Design the stator core for a 0.37 kW, four-pole motor on 50 Hz three-phase supply. Count z from its drive-end face.

It sits in an aluminium frame with a 110 mm bore. When warm, the frame opens about 0.06 mm more than steel does, and the core still must not turn or creep. An M5 set screw in the frame bears on it at z 16. The reaction is about 6.3 Nm in a jam, 2.5 times the rated 2.52 Nm; allow 13 % more.

Inside it turns a rotor 66.5 mm across and 70 mm long, from z 0 to 70, with an air gap of 0.25 mm.

The winding needs 24 slots. Each takes 138 wires of 0.53 mm, drawn in from the bore and closed with a wedge, and no more than half the slot may be copper. The end turns are 98 mm across outside.

The motor is enclosed and runs 8,000 hours. Volume is 20,000 a year.

The field alternates at 50 Hz, so a solid core would heat up with eddy currents. I stamp laminations from 0.5 mm M400-50A and interlock 140 of them in the die, for the rotor's 70 mm.

The bore is 67 mm, which gives the 0.25 mm air gap. The outside is ground to 110.1 mm for a shrink fit. Of that 0.1 mm grip, 0.04 mm is left in a warm frame, and the set screw backs it.

138 wires make 30 mm² of copper. The slots have about 69 mm², so they are 44 % full. They widen outward, which leaves teeth of an even 4.4 mm. Half a pole's flux comes from 6 x 4.4 x (2 / π) / 2 = 8.4 mm of tooth width. The ring behind the slots is 8.5 mm, so it is loaded about as much as the teeth.

Each slot opens to the bore by 2.2 mm. That lets the wires in, and the lips beside it hold the wedge.

CAD program (build123d, mm):

```python
"""Stator core."""

from build123d import *

STATOR_D = 110
STACK = 70
STATOR_BORE = 67
SLOTS = 24
STATOR_GRIP = 0.1


def around(shape, count, start=0):
    return [Rot(0, 0, start + k * 360 / count) * shape for k in range(count)]


def join(*features, mode=Mode.ADD):
    """Adds features, or lists of them, to the piece in hand."""
    add([one for feature in features for one in (feature if isinstance(feature, list) else [feature])], mode=mode)


def cut(*features):
    join(*features, mode=Mode.SUBTRACT)


def stator_slot():
    with BuildSketch() as slot:
        Polygon((34.5, -2.3), (46.5, -3.9), (46.5, 3.9), (34.5, 2.3), align=None)
        fillet(slot.vertices().group_by(Axis.X)[-1], 3)
    return slot.sketch


with BuildPart() as part:
    with BuildSketch():
        Circle((STATOR_D + STATOR_GRIP) / 2)
        Circle(STATOR_BORE / 2, mode=Mode.SUBTRACT)
        cut(around(stator_slot(), SLOTS))
        with PolarLocations(STATOR_BORE / 2, SLOTS):
            Rectangle(6, 2.2, mode=Mode.SUBTRACT)
    extrude(amount=STACK)

result = part.part
```
